This head closes the second chamber of a pump for water, ethanol and dilute acid vapour. Datum: chamber axis and crankcase joint face; y up, z outward.

- Crankcase: recess 114.8 mm across; eight M5 threads at radius 62 mm, 30° and 60° in each quarter.
- Diaphragm: clamped at z −2 beyond radius 52 mm. Its centre rises 5.1 mm from there. Its roll, near radius 43 mm, stands 3.4 mm proud at mid-stroke.
- Valve bodies: inlet 25.9 mm across at y 16, outlet 23.9 mm at y −16, feet at z 8, tops at z 26, waists at z 13.5 to 20.5. Each foot presses a 21.8 × 1.2 mm disc to 1 mm; flaps lift 1.3 mm.
- Backing plate: two M5 screws at x ±30.
- G3/8 fittings, O-ring bore 17.4 mm: inlet from above at x 0, outlet from the +x side at y −16.

Pressure reaches 1 bar gauge. Dead room spoils the vacuum. 1,500 a year.

Acid vapour touches every inner face, so the head is solid PTFE. PTFE can't be injection moulded, so it is milled from block, with straight bores only.

Dead room shapes the chamber. The roof stands 5.3 mm above the clamped rim at the centre, 0.2 mm over the risen diaphragm. It climbs to 5.8 mm over the roll and runs out at radius 52 mm. The outlet's seat lies only 3.8 mm above the roof, so its four 3.5 mm holes hold 4 × 9.6 × 3.8 = 146 mm³.

The hollow under the inlet's flap is deeper than the flap's lift. The flap shuts against the valve body's foot at z 8, so its underside lies at 8 − 1.2 = 6.8 mm, 0.2 mm below the rim's seat at z 7. A hollow 1.3 mm deep would end at z 5.7 and leave 1.1 mm of lift, not 1.3 mm. So the 18 mm hollow is 1.5 mm deep and ends at z 5.5; 2.2 mm of PTFE remains between it and the chamber. The extra 0.2 mm costs 0.2 × (254 − 6 × 9.6) = 39 mm³ of dead room.

The 9 mm passages run at z 16.5, level with the valves' waists. The ports sit lower, at z 14: with its lead-in a port is 18.8 mm across, and at z 16.5 it would leave 0.1 mm of wall under the plate.

The spigot is 114.2 mm across, which leaves 0.6 mm for the PTFE to grow. M5 threads in PTFE would creep under a screw's pull, so the two inner screws get 7.2 mm holes for steel inserts.

The part in FreeCAD (millimetres):

```python
"""Second stage head."""

import FreeCAD as App
import Part
from FreeCAD import Vector
from math import cos, radians, sin, tan

CLEAR = {3: 3.4, 4: 4.5, 5: 5.5, 6: 6.6}
SQUARE = 120
HALF = SQUARE / 2
RIM_SINK = 2  # the head's spigot clamps the diaphragm this far inside the crankcase
RECESS_D = 114.8
HEAD_T = 26
HEAD_SPIGOT_D = RECESS_D - 0.6  # room for the PTFE to grow
HEAD_SCREWS = [(62 * cos(radians(a + q)), 62 * sin(radians(a + q))) for q in (0, 90, 180, 270) for a in (30, 60)]
INNER_SCREWS = [(-30, 0), (30, 0)]
INSERT_HOLE = 7.2
INSERT_DEPTH = 16
CHAMBER_H, CHAMBER_FLAT, CHAMBER_R = 5.3, 8, 52
ROOF = [(22, 5.15), (28, 5.2), (35.5, 5.5), (39.5, 5.8), (44.5, 4.9), (47, 3.4), (48.5, 2.1), (50, 0.7)]
LIFT = 1.3
NIP = 0.2  # a disc's rim is pressed this much thinner than its flap
CAGE_D = 18
VALVE_AT, SEAT_Z, POCKET_FLOOR, DISC_RECESS = 16, 7, 9, 22
INLET_D = 26
OUTLET_D = 24
RING_LEAD = 1.2  # every O-ring is led in at 30 degrees
RING_LEAD_W = RING_LEAD * tan(radians(30))
HOLE_D = 3.5
SEAT_HOLES = [(3.5 * cos(radians(a)), 3.5 * sin(radians(a))) for a in range(0, 360, 90)]
CAGE_HOLES = [(6.9 * cos(radians(a)), 6.9 * sin(radians(a))) for a in range(0, 360, 60)]
PORT_AT = 14
PASSAGE_AT = 16.5
PASSAGE_D = 9
G38, G38_PITCH, PORT_THREAD = 16.66, 1.337, 14  # G3/8, ISO 228
PORT_SEAL_D = 17.4
NECK_L = 2.5
LAND_L = 2.5
PORT_SINK = LAND_L + NECK_L

UP = Vector(0, 0, 1)
DOWN = Vector(0, 0, -1)


def turned(*profile):
    """A solid of revolution about z from (radius, z) corners."""
    points = [Vector(r, 0, z) for r, z in profile]
    face = Part.Face(Part.makePolygon(points + points[:1]))
    return face.revolve(Vector(0, 0, 0), UP, 360)


def tapped(d, depth, pitch):
    """A threaded hole going down from z = 0, with its tap drill running on."""
    core, end = (d - pitch) / 2, depth + 2.5 * pitch
    return turned((0, 0), (d / 2, 0), (d / 2, -depth), (core, -depth), (core, -end), (0, -end))


def facing(origin, normal):
    return App.Placement(origin, App.Rotation(UP, normal))


def roof_line():
    points = [(CHAMBER_FLAT, CHAMBER_H), *ROOF, (CHAMBER_R, 0)]
    curve = Part.BSplineCurve()
    curve.interpolate(Points=[Vector(r, 0, z) for r, z in points],
                      InitialTangent=Vector(1, 0, 0), FinalTangent=Vector(1, 0, -0.3))
    return curve.toShape()


def chamber():
    walls = Part.makePolygon([Vector(CHAMBER_R, 0, 0), Vector(0, 0, 0),
                              Vector(0, 0, CHAMBER_H), Vector(CHAMBER_FLAT, 0, CHAMBER_H)])
    face = Part.Face(Part.Wire([roof_line()] + walls.Edges))
    return face.revolve(Vector(0, 0, 0), UP, 360)


def seal_bore(d, depth):
    """A bore going down from z = 0, with a lead-in for its O-ring."""
    return turned((0, 0), (d / 2 + RING_LEAD_W, 0), (d / 2, -RING_LEAD), (d / 2, -depth), (0, -depth))


head = Part.makeBox(SQUARE, SQUARE, HEAD_T, Vector(-HALF, -HALF, 0))
head = head.fuse(Part.makeCylinder(HEAD_SPIGOT_D / 2, RIM_SINK, Vector(0, 0, 0), DOWN))
head = head.cut(chamber().translated(Vector(0, 0, -RIM_SINK)))
for x, y in HEAD_SCREWS:
    head = head.cut(Part.makeCylinder(CLEAR[5] / 2, HEAD_T + 2, Vector(x, y, -1)))
for x, y in INNER_SCREWS:
    head = head.cut(Part.makeCylinder(INSERT_HOLE / 2, INSERT_DEPTH, Vector(x, y, HEAD_T), DOWN))

for y, d, holes in ((VALVE_AT, INLET_D, CAGE_HOLES), (-VALVE_AT, OUTLET_D, SEAT_HOLES)):
    top = Vector(0, y, HEAD_T)
    head = head.cut(seal_bore(d, HEAD_T - POCKET_FLOOR).translated(top))
    head = head.cut(Part.makeCylinder(DISC_RECESS / 2, HEAD_T - SEAT_Z, top, DOWN))
    for hx, hy in holes:
        head = head.cut(Part.makeCylinder(HOLE_D / 2, HEAD_T, top + Vector(hx, hy, 0), DOWN))
# the inlet's flap opens into this
head = head.cut(Part.makeCylinder(CAGE_D / 2, NIP + LIFT, Vector(0, VALVE_AT, SEAT_Z), DOWN))

for origin, normal, length in ((Vector(HALF, -VALVE_AT, PORT_AT), Vector(1, 0, 0), HALF),
                               (Vector(0, HALF, PORT_AT), Vector(0, 1, 0), HALF - VALVE_AT)):
    port = facing(origin, normal).toMatrix()
    head = head.cut(seal_bore(PORT_SEAL_D, PORT_SINK).transformed(port))
    head = head.cut(tapped(G38, PORT_THREAD, G38_PITCH).transformed(port))
    start = origin + Vector(0, 0, PASSAGE_AT - PORT_AT)  # level with the valve's waist
    head = head.cut(Part.makeCylinder(PASSAGE_D / 2, length, start, normal * -1))

result = head.removeSplitter()
Part.show(result)
```
